Wanted: the underside of a small push-button box that hangs on a lifter and is used in the rain.

- Datum: centre of the box, 40 mm wide in x and 82 mm deep in y.
- The box's shell is stainless sheet, 1.5 mm thick. It forms the front and both sides, from y = -41 to y = 28, and is open at the rear.
- The rear is closed by a removable aluminium back, 12 mm thick, from y = 29 to y = 41. It has two M4 threads in its lower edge at x = ±11, y = 35, and is held nowhere else.
- Hoses enter through the back, 105 mm up. A snagged hose may pull there with 30 N.
- Taking off the back must not disturb the shell.
- 40 a year.

The back stands on this piece alone, so a pull on the hoses bends it just behind the shell: 30 N x 105 mm = 3.2 N m. In 3 mm sheet that gives 51 MPa. In 1.5 mm, like the shell, it would be 202 MPa, about where 304 starts to yield. So the floor is 3 mm thick.

It is 304 because it is welded to a stainless shell and stays bare in the rain. The outline, 41.5 x 83.5 mm, stands out 0.75 mm all round, which gives the weld a ledge to lie on. The corners are rounded to 3 mm, since hands pass close by.

Two 4.5 mm holes let M4 screws come up into the back from below. With those out, the back lifts away and the shell stays as it is.

A flat blank with two holes is one laser cut; tumbling then takes off the burr.

CAD program (build123d, mm):

```python
"""Box floor."""

from build123d import *

CLEAR = {3: 3.4, 4: 4.5, 5: 5.5, 6: 6.6, 8: 9}
BOX_W = 40
BOX_D = 82
BOX_BACK_T = 12
BOX_FLOOR_T = 3
BOX_LIP = 1.5
BOX_SCREW_X = 11
SIDES = (-1, 1)
BOX_BACK_Y = (BOX_D - BOX_BACK_T) / 2

with BuildPart() as p:
    with BuildSketch():
        RectangleRounded(BOX_W + BOX_LIP, BOX_D + BOX_LIP, 3)
        with Locations([(side * BOX_SCREW_X, BOX_BACK_Y) for side in SIDES]):
            Circle(CLEAR[4] / 2, mode=Mode.SUBTRACT)
    extrude(amount=BOX_FLOOR_T)

result = p.part
```
